Please design the end retainer for the pick arm's pivot pins. A 20 mm pin ends flush with the inner ring of a 6004 bearing. That ring is about 27 mm across its face; outside it lie the seal and the outer ring, 42 mm across, which turn with the hub and must not be touched. The pin has an M8 thread, 16 mm deep, in its end.

The retainer holds the inner ring on the pin under the screw's clamping force, up to 15 kN, and should shield the seal from knocks and card dust. The arm swings 82° and back, nine times a minute. Nothing limits the height. We use M8 x 25 cap screws elsewhere on the machine and would like to keep to them. 480 a year.

The retainer must press on one ring and stay clear of the one beside it, so it is a stepped disc. A raised face 26 mm across and 1 mm high lands within the 27 mm inner ring. Above it the disc widens to 34 mm, which covers most of the seal with a 1 mm gap.

A flat raised face would also lie on the pin's end. A 6004's ring may be up to 0.12 mm narrower than its nominal width, and the pin carries two of them with a tube between, so its end may stand 0.24 mm proud. The pin would then take the clamping force and the rings would be left loose. So the raised face has a recess 21 mm across and 1 mm deep around the screw hole, and presses on the ring alone. The depth leaves 0.76 mm for errors in the lengths of pin and tube.

The corner of the ring's bore is rounded by up to 1 mm, so its flat face may begin only at 22 mm. The ring takes all 15 kN, and the stress on π/4 x (26² - 22²) = 151 mm² is 99 MPa, easy for free-cutting steel. The part is turned from bar, then painted in the arm's colour, with the raised face and the seat of the screw's head masked, since paint there would creep and slacken the screw.

The total height of 14 mm suits the M8 x 25 screw: 11 mm of thread enters the pin, well over one diameter, and can't reach the bottom of the 16 mm hole. The screw hole is 9 mm, and a 1 mm chamfer breaks the exposed edge.

CAD program (build123d, mm):

```python
"""Pin cap."""

from build123d import *

CLEAR = {3: 3.4, 4: 4.5, 5: 5.5, 6: 6.6, 8: 9, 10: 11, 12: 13}  # clearance holes, ISO 273
PIN_COLLAR = 26
RECESS_D, RECESS_DEPTH = 21, 1  # it clears the pin's end, which stands proud of narrow rings


def face_of(corners):
    """A face from corners that are each a point, or the start, middle and end of an arc."""
    edges = []
    for this, following in zip(corners, corners[1:] + corners[:1]):
        if len(this) == 3:
            edges.append(Edge.make_three_point_arc(*this))
        if (following[0] - this[-1]).length > 1e-6:
            edges.append(Edge.make_line(this[-1], following[0]))
    return Face(Wire(edges))


def revolved(*corners, mode=Mode.ADD):
    """Revolves a profile (radius, z) or (radius, z, chamfer) about z."""
    spots, profile = [Vector(*c[:2]) for c in corners], []
    for k, corner in enumerate(corners):
        sides = (spots[k - 1], spots[(k + 1) % len(spots)])
        profile += [[spots[k] + (s - spots[k]).normalized() * corner[2]] for s in sides] if len(corner) > 2 else [[spots[k]]]
    revolve(Plane.XZ * face_of(profile), Axis.Z, mode=mode)


with BuildPart() as part:
    revolved((CLEAR[8] / 2, RECESS_DEPTH), (RECESS_D / 2, RECESS_DEPTH), (RECESS_D / 2, 0), (PIN_COLLAR / 2, 0), (PIN_COLLAR / 2, 1),
             (17, 1), (17, 14, 1), (CLEAR[8] / 2, 14))

result = part.part
```
